Job: stop the drive piston of a pneumatic nailer at the end of its stroke, including blank shots, when the whole 70 J arrives.

The part stands at the bottom of a 57.2 mm bore, on a steel plate whose top is z 0 and whose hole is 27 mm. The piston's flat underside, 57 mm across, should first touch at z 25.7. A 25 mm hub reaches 21 mm below that face and must pass freely through the middle. After first contact the piston may run on by 11 mm at most before other parts collide.

The part has to stay put when the piston lifts off, with no fastener in the bore. It meets oil mist from the air line and a few hundred shots a day. We need 4,000 a year plus spares.

Oil rules out natural rubber, so this is a compression-moulded ring of NBR, 25.7 mm high.

The lowest 3 mm are 57.8 to 58 mm across, slightly more than the bore, so the ring holds itself in place. Above that foot it narrows to about 51 mm, and the hole is 34 mm, opening to 35.5 mm at the top. Rubber does not shrink in volume when pressed; it needs somewhere to go. The gaps to the bore and to the hub give it room to bulge for about 10 mm of travel, and then it goes solid, before the 11 mm limit.

The ring holds 32 cm³, so a blank shot puts in 2.2 J/cm³. That is hard on NBR: an ordinary soft grade would not last. The grade has to be a hard one, proved by blank firing, and cast polyurethane is the fallback. The top edges are rounded to 1.5 mm.

The model, in OpenSCAD:

```openscad
// Bumper. Its foot grips the bore; above that it has room to bulge, until it has given 10 mm.

$fn = 96;

BODY_W = 89;
DRIVE_BORE = 57.2;
SHOULDER = 121;
STROKE = 70;
PISTON_H = 23;
PLATE_T = 2.28;
BUMPER_D = 51;
BUMPER_HOLE = 34;
PISTON_W = BODY_W + SHOULDER - PISTON_H;
BUMPER_H = PISTON_W - STROKE - BODY_W - PLATE_T;
FILLET_R = 1.5;

function unit(v) = v / norm(v);

// Arc of radius r in the corner p of a counterclockwise profile, between its neighbours a and b.
function fillet(a, p, b, r, n = $fn / 4) =
    let (
        u = unit(a - p),
        v = unit(b - p),
        half = acos(u * v) / 2,
        centre = p + unit(u + v) * r / sin(half),
        start = p + u * r / tan(half) - centre,
        from = atan2(start[1], start[0]),
        sweep = 180 - 2 * half
    )
    [for (i = [0 : n]) let (t = from + sweep * i / n) centre + r * [cos(t), sin(t)]];

// A profile of (diameter, z) revolved about Z, its last two corners filleted.
module turned(profile, r) {
    pts = [for (p = profile) [p[0] / 2, p[1]]];
    n = len(pts);
    rotate_extrude()
        polygon(concat(
            [for (i = [0 : n - 3]) pts[i]],
            fillet(pts[n - 3], pts[n - 2], pts[n - 1], r),
            fillet(pts[n - 2], pts[n - 1], pts[0], r)
        ));
}

module bumper() {
    turned([
        [BUMPER_HOLE, 0],
        [DRIVE_BORE + 0.8, 0],
        [DRIVE_BORE + 0.6, 3],
        [BUMPER_D + 1.5, 6],
        [BUMPER_D, BUMPER_H],
        [BUMPER_HOLE + 1.5, BUMPER_H]
    ], FILLET_R);
}

bumper();
```
